In a welding robot's forearm, a torch cable at welding voltage shares a hollow axis with four motor leads. This part keeps them apart.

Positions run forward from the rear end of the surrounding metal tube:
- The metal tube has a 50 mm bore and is 239 mm long.
- The torch cable is 21 mm in diameter, runs along the axis and must slide and turn freely.
- The four leads are 5 mm in diameter, with their centres 20 mm from the axis. They loop in at the rear, up to 48 mm behind the datum, and turn away from the axis between 273 and 289 mm.
- The wire feeder's outlet is 100 mm behind the datum.
- Two rubber supports, 8 mm thick, start at 2 and 226 mm. They are cemented to the part and hold it central.
- The axis turns ±180° at up to 300°/s.
- The part must be pushed in from the rear.
- 500 a year.

The cable and leads rub for years and must never meet, so the divider has to insulate, resist wear and stay straight between two supports. Phenolic laminate tube does all three, and cement holds rubber to it.

A 25 mm bore gives the 21 mm cable 2 mm all round. The leads' inner edges lie 17.5 mm from the axis; an outside diameter of 30 mm leaves them 2.5 mm, with a 2.5 mm wall.

The length follows from where the leads are. The tube starts 52 mm behind the datum, just beyond their rear loops, and ends at 295 mm, past the place where the last one turns away. That makes 347 mm, and it still stops 48 mm short of the feeder.

The stock tube is only cut, faced and given 0.8 mm chamfers inside and out, so that neither end cuts into the cable.

The part in FreeCAD (millimetres):

```python
"""Torch guide. Z runs forward along the axis from the wrist centre; the metal tube's rear end, the brief's datum, is at Z = -683."""

import FreeCAD as App
import Part
from FreeCAD import Vector

WRIST_X = 695                   # wrist centre ahead of the elbow joint's axis


def tube(bore, d, low, high, edge=0):
    outside = Part.makeCylinder(d / 2, high - low, Vector(0, 0, low))
    inside = Part.makeCylinder(bore / 2, high - low, Vector(0, 0, low))
    made = outside.cut(inside)
    if edge:
        rims = [e for e in made.Edges if isinstance(e.Curve, Part.Circle)]
        made = made.makeChamfer(edge, rims)
    return made


LEAD_X = -402
TORCH_GUIDE_D, TORCH_GUIDE_BORE, TORCH_GUIDE_X = 30, 25, (-40 - WRIST_X, LEAD_X + 14)

result = tube(TORCH_GUIDE_BORE, TORCH_GUIDE_D, *TORCH_GUIDE_X, 0.8)
Part.show(result)
```
